One of a pair of crossing arms that lift a standing platform; 300 a year.

Datum: the centre pivot, x along the arm to its upper end, y up when folded.
- Centre pivot and lower pivot (x -304, y -22): 20 mm pins in pressed bushes of 23 mm outside diameter. 30 mm cross tubes join the pair at both.
- Upper end (x 304, y 22): a fixed 20 mm roller pin.
- A 20 mm lock bar passes at x 278, y 0, free to turn, with up to 3.2 kN.
- A 6 mm cable is clipped on with M5 screws at x -200 and -70, y -8.
- The crossing arm runs alongside; 12 mm of width is free up to it.
- Folded, the room above the centre pivot's level is 32 mm, and 42 mm near the upper end; below it is 42 mm. At the lower end the crossing arms' own 30 mm cross tube comes down into this room, to x -304, y 22, and lies across this arm's plane.
- Raised, the upper end takes 2.5 kN down, 172 mm horizontally from the centre pivot.
- Damp air.

The arm bends most at the centre pivot: 2,500 x 172 = 430 N m. A bar 55 mm deep and 10 mm thick keeps a section modulus of 4,670 mm³ beside the 23 mm bush hole, so the stress is 92 MPa. If the rider's place put the whole load on one arm, it would be 184 MPa, still well inside S355.

With 27.5 mm above the pivot, the bar fits under the folded platform. The end pivots sit 22 mm off its middle, on rounded ends of 18 mm radius, so the bar itself lies level when folded. The taper at the lower end then clears the crossing arms' tube by 2.8 mm.

Toward the upper end the lower edge bulges to 39 mm. This leaves about 10 mm of metal beside the lock bar's hole, where a straight taper would leave 5 mm. That hole is 20.4 mm, so the bar can turn.

The plate is laser-cut. Only the seats of bushes and roller pin are reamed, since a press or weld fit needs a true hole.

CAD program (CadQuery, mm):

```python
"""Inner arm."""

import math
import cadquery as cq

HEIGHT = 620
LOWEST = 160
TREAD = 3  # the platform's aluminium plate
TRACK_H = 40
LOW_Z = 93
HIGH_Z = HEIGHT - TREAD - TRACK_H / 2
ARM = 610
ARM_H = 55
ARM_T = 10
ARM_END_R = 18
ARM_BAR = 266
ARM_LOBE = ((175, -ARM_H / 2), (200, -39), (245, -39), (290, -17))
CRANK = (LOWEST - HEIGHT + HIGH_Z - LOW_Z) / 2
REACH = math.sqrt(ARM ** 2 / 4 - CRANK ** 2)
PIN = 20
BUSH_D = 23
CLIP_SPOTS = (-200, -70)
CLIP_N = -8
LOCK_AT = 278
LOCK_D = 20
CUT_PLAY = 0.4


def touch(point, centre, r, side):
    """Where a line from the point touches a round end."""
    dx, dy = point[0] - centre[0], point[1] - centre[1]
    angle = math.atan2(dy, dx) + side * math.acos(r / math.hypot(dx, dy))
    return centre[0] + r * math.cos(angle), centre[1] + r * math.sin(angle)


INNER_HOLES = [(-REACH, -CRANK, BUSH_D), (0, 0, BUSH_D), (REACH, CRANK, PIN), (LOCK_AT, 0, LOCK_D + CUT_PLAY), *[(s, CLIP_N, 5) for s in CLIP_SPOTS]]  # the small ones are M5
lower_edge = ARM_LOBE
holes = INNER_HOLES

end, half = (REACH, CRANK), ARM_H / 2
tip = [touch((ARM_BAR, -half), end, ARM_END_R, 1), touch((ARM_BAR, half), end, ARM_END_R, -1), (ARM_BAR, half)]
far_tip = [(-x, -y) for x, y in tip]

bar = (
    cq.Workplane("XY")
    .polyline([*lower_edge, touch(lower_edge[-1], end, ARM_END_R, 1)])
    .threePointArc((REACH + ARM_END_R, CRANK), tip[1])
    .lineTo(*tip[2])
    .lineTo(-ARM_BAR, half)
    .lineTo(*far_tip[0])
    .threePointArc((-REACH - ARM_END_R, -CRANK), far_tip[1])
    .lineTo(*far_tip[2])
    .close()
    .extrude(ARM_T / 2, both=True)
    .edges("|Z")
    .filter(lambda e: abs(e.Center().x) < lower_edge[-1][0] + 0.01)
    .fillet(25)
)
for x, y, d in holes:
    bar = bar.cut(cq.Workplane("XY").moveTo(x, y).circle(d / 2).extrude(ARM_T, both=True))

result = bar
```
